A camera carrier hangs under an aluminium beam and is shifted by hand along a slot in the beam's underside; this part carries it there and guides it. The slot is 8.2 mm wide at its mouth with lips 2.1 mm thick; behind them it is 16.6 mm wide down to 4.6 mm depth, then narrows at 45° to its floor at 9 mm. Measured along the slot from the carrier's swivel axis, the carrier's sliding face runs from −35 to 130 mm and has M4 threads at −24, 32, 76 and 120 mm; the pull on the part reaches about 650 N with the camera turned sideways, it works in fresh water without grease, and one is needed a year.

Sliding on anodised aluminium under water, without grease, points to acetal. A single piece is milled from plate, neck up, then turned over and drilled.

The section is a T. Its neck is 7.9 mm wide, which leaves 0.3 mm of side play in the slot, and 2.3 mm high, 0.2 mm more than the lips. The head is 12 mm wide and ends 6 mm deep, where the slot is still 13.8 mm wide, so it rides on the lips and not on the slanted flanks.

The tongue uses the full 165 mm of the sliding face. The head overlaps each lip by 1.9 mm, so 650 N spreads over 2 × 1.9 × 165 = 627 mm², about 1 MPa on average. Four countersunk M4 screws sit flush in the head.

The model, in build123d:

```python
"""Pod tongue."""

from functools import cache
from typing import NamedTuple
from build123d import *

TOWER_L = 1600
MID_Y = TOWER_L / 2
SLOT_LIP = 2.1
BEAM_L = 3200
BEAM_START = MID_Y - BEAM_L / 2
POD_Y = BEAM_START + 35
POD_PLATE_BACK = 130
GLIDE_START = BEAM_START - POD_Y
GLIDE_L = POD_PLATE_BACK - GLIDE_START
TONGUE_W, TONGUE_H, TONGUE_NECK, TONGUE_PLAY, TONGUE_SCREW_Y = 12, 6, 7.9, 0.2, (-24, 32, 76, 120)  # holds and guides the camera carrier in the beam's slot
CLEAR = {3: 3.4, 4: 4.5, 5: 5.5, 6: 6.6, 8: 9}
Z = Vector(0, 0, 1)
UP, DOWN = (Align.CENTER, Align.CENTER, Align.MIN), (Align.CENTER, Align.CENTER, Align.MAX)


def on(origin, z=Z, x=None):
    """A place at origin, with its own z and x along these."""
    return Plane(origin, x_dir=x, z_dir=z).location


class Drilling(NamedTuple):
    """One hole: a flat one is a counterbore, a sink a 90 degree countersink, a pointed one ends in the drill's cone."""
    at: tuple
    along: tuple
    d: float
    depth: float
    through: bool = False
    tap: float = 0
    thread: float = 0
    sink: float = 0
    flat: bool = False
    ream: bool = False
    pointed: bool = False


def through(points, along, d, depth, sink=0):
    return [Drilling(tuple(p), tuple(along), d, depth, True, sink=sink) for p in points]


def drill(holes):
    """Cuts the holes into the part that is being built."""
    for kind in dict.fromkeys(h[1:] for h in holes):
        alike = [h for h in holes if h[1:] == kind]
        h = alike[0]
        with Locations(*[on(k.at, -Vector(k.along)) for k in alike]):
            point = 0.3 * h.d * h.pointed
            Cylinder(h.d / 2, h.depth - point, align=DOWN, mode=Mode.SUBTRACT)
            if point:
                with Locations((0, 0, -h.depth)):
                    Cone(0.05, h.d / 2, point, align=UP, mode=Mode.SUBTRACT)
            if h.tap:
                Cylinder(h.tap / 2, h.thread, align=DOWN, mode=Mode.SUBTRACT)
            if h.sink:
                Cone(h.d / 2, h.sink / 2, (h.sink - h.d) / 2, align=DOWN, mode=Mode.SUBTRACT)


def glide_outline(width):
    with BuildSketch() as outline:
        with Locations((0, GLIDE_START + GLIDE_L / 2)):
            RectangleRounded(width, GLIDE_L, 3)
    return outline.sketch


TONGUE_NECK_H = SLOT_LIP + TONGUE_PLAY
TONGUE_HOLES = through([(0, y, TONGUE_H) for y in TONGUE_SCREW_Y], -Z, CLEAR[4], TONGUE_H, sink=9)


@cache
def make_pod_tongue():
    """Its neck runs between the slot's lips and its head on them, clear of the slanted flanks."""
    with BuildPart() as part:
        extrude(glide_outline(TONGUE_NECK), TONGUE_NECK_H)
        extrude(Plane.XY.offset(TONGUE_NECK_H) * glide_outline(TONGUE_W), TONGUE_H - TONGUE_NECK_H)
        drill(TONGUE_HOLES)
    return part.part


result = make_pod_tongue()
```
